Design the paddle wheel that drives a floating pool robot; it carries one on each side, 40,000 a year in all.

Measure z outward along the axle from the drive's mounting face, in mm. The stainless shaft is 6 across with a flat 2.5 from its centre, from a shoulder at z 6 to its end at z 18, where there is an M3 thread. Screw heads on the hull reach z 6.7, out to a radius of 17.2. The wheel arch has a radius of 55, and the deck's edge is at z 50.

A round snap cap will hide the end screw: body 22.7 across, bead 23.4 across at z 20.2, crown at z 29.9. It must come off for service, and has a notch 3 wide in the edge of its crown for a small screwdriver.

The still waterline is 23 below the axle. The drive turns at 160 rpm and gives 0.28 N m at stall. Sun, chlorine, leaves and hair are normal.

I choose polypropylene, which shrugs off chlorine and gives when a blade is knocked, and mould the wheel in one piece. It must be a UV-stabilised grade, as plain polypropylene turns brittle in the sun.

The radius is 52 mm, 3 mm inside the arch, so the blades dip 29 mm. Eight flat blades reach from z 12.4 to 46.7, short of the deck's edge. They are 3.2 mm thick near the inner edge and thin outward with the draft. Stalled on one tip, a blade carries 0.28 / 0.052 = 5.4 N. Over 34 mm, on a root 15 mm wide, that is about 8 MPa.

The hollow hub is 36 mm across and starts at z 8.4, 1.7 mm clear of the screw heads. Inside, a D-hole takes the torque, and the end screw clamps a 2 mm web on the shaft's end. With a draft of 0.55 degrees, the hole would leave a gap of 0.02 mm at the shaft's end and 0.13 mm at the shoulder, so the load would gather near the end, at about 50 MPa, and the plastic would yield. So the hole has no draft, and its flat stands 2.52 mm from the centre all along. The round side is straight too, as it takes the flat's counterforce. In the mould, a sleeve must push the hub off a polished core pin. The flat bears over 11.7 mm, on one half of its width, 1.66 mm. With the pressure rising toward the edge, it sees 3 x 280 / (1.66² x 11.7) = 26 MPa at stall. That is still close to the material's limit, so this joint needs a test.

A groove at z 20.2 holds the cap. Outside the hub the blades step back to a radius of 21.5 mm, so a tool can reach it.

CAD program (CadQuery, mm):

```python
"""Wheel."""

import math
import cadquery as cq

FINE_DRAFT = 0.55
CLEAR = 3.2
SHAFT_D = 6
SHAFT_FLAT = 2.5
SEAT_Z = 6
SEAT_L = 12
WHEEL_R = 52
BLADES = 8
BLADE_T = 3.2
BLADE_FROM = 12.4
BLADE_TO = 46.7
BLADE_ROOT_R = 21.5
HUB_R, HUB_FROM, HUB_FACE, BLADE_STEP, CAP_R, CAP_TOP = 18, 8.4, 30.4, 27.4, 11.5, 29.9
WHEEL_PARTING = BLADE_FROM + 3
HUB_WALL = 2.2
HUB_WEB = 2
CAP_BEAD = 0.25
CAP_BEAD_Z = 20.2


def polygon(points):
    """A point with a third number is a corner of that radius."""
    corners = [p[:2] for p in points]
    sketch = cq.Sketch().polygon(corners + corners[:1])
    for x, y, r in (p for p in points if len(p) > 2):
        sketch = sketch.vertices(cq.selectors.NearestToPointSelector((x, y, 0))).fillet(r).reset()
    return sketch


def shaft_seat(z):
    """The wheel's D-hole; it has no draft, so that the shaft bears along its whole length."""
    play = 0.02
    r, flat = SHAFT_D / 2 + play, SHAFT_FLAT + play
    half = math.sqrt(r**2 - flat**2)
    return (
        cq.Workplane("XY", origin=(0, 0, z))
        .moveTo(-half, flat)
        .threePointArc((0, -r), (half, flat))
        .close()
        .extrude(SEAT_L)
    )


def turned(points):
    """A profile of (radius, z) revolved about z."""
    return cq.Workplane("XZ").placeSketch(polygon(points)).revolve(360, (0, 0, 0), (0, 1, 0))


def blade(outline, thickness, parting):
    """A flat blade along x, thickest at the mould's parting."""
    low, high = min(p[1] for p in outline), max(p[1] for p in outline)
    plane = cq.Workplane("XY", origin=(0, 0, parting))
    upper = plane.rect(200, thickness).extrude(high - parting, combine=False, taper=FINE_DRAFT)
    lower = plane.rect(200, thickness).extrude(low - parting, combine=False, taper=FINE_DRAFT)
    body = cq.Workplane("XZ").placeSketch(polygon(outline)).extrude(thickness, both=True)
    return body.intersect(upper.union(lower))


seat_end, under = SEAT_Z + SEAT_L, HUB_FACE - HUB_WALL
wheel = turned([
    (0, SEAT_Z + 0.3), (5.3, SEAT_Z + 0.3), (5.5, seat_end - HUB_WALL), (CAP_R + 1.7, seat_end - HUB_WALL),
    (CAP_R + 2, under), (HUB_R - HUB_WALL - 0.3, under), (HUB_R - HUB_WALL, HUB_FROM),
    (HUB_R - 0.1, HUB_FROM), (HUB_R, WHEEL_PARTING), (HUB_R - 0.2, HUB_FACE, 2), (CAP_R + 0.5, HUB_FACE), (CAP_R, CAP_TOP),
    (CAP_R - 0.1, CAP_BEAD_Z + 0.8), (CAP_R + CAP_BEAD + 0.05, CAP_BEAD_Z + 0.4),
    (CAP_R + CAP_BEAD + 0.05, CAP_BEAD_Z - 0.4), (CAP_R - 0.1, CAP_BEAD_Z - 1.4),  # groove for the cap
    (CAP_R - 0.15, seat_end), (5, seat_end), (4.8, seat_end + HUB_WEB), (0, seat_end + HUB_WEB),
])
wheel = wheel.cut(shaft_seat(SEAT_Z))
# the screw clamps this web on the shaft's end
wheel = wheel.cut(cq.Workplane("XY", origin=(0, 0, seat_end)).circle(CLEAR / 2).extrude(HUB_WEB))

one_blade = blade([
    (HUB_R - 1, BLADE_FROM), (WHEEL_R - 0.05, BLADE_FROM, 2), (WHEEL_R, WHEEL_PARTING),
    (WHEEL_R - 0.4, BLADE_TO, 3), (BLADE_ROOT_R, BLADE_TO, 3),
    (BLADE_ROOT_R - 0.6, BLADE_STEP, 1), (HUB_R - 1, BLADE_STEP),
], BLADE_T, WHEEL_PARTING)
for i in range(BLADES):
    wheel = wheel.union(one_blade.rotate((0, 0, 0), (0, 0, 1), i * 360 / BLADES))

result = wheel
```
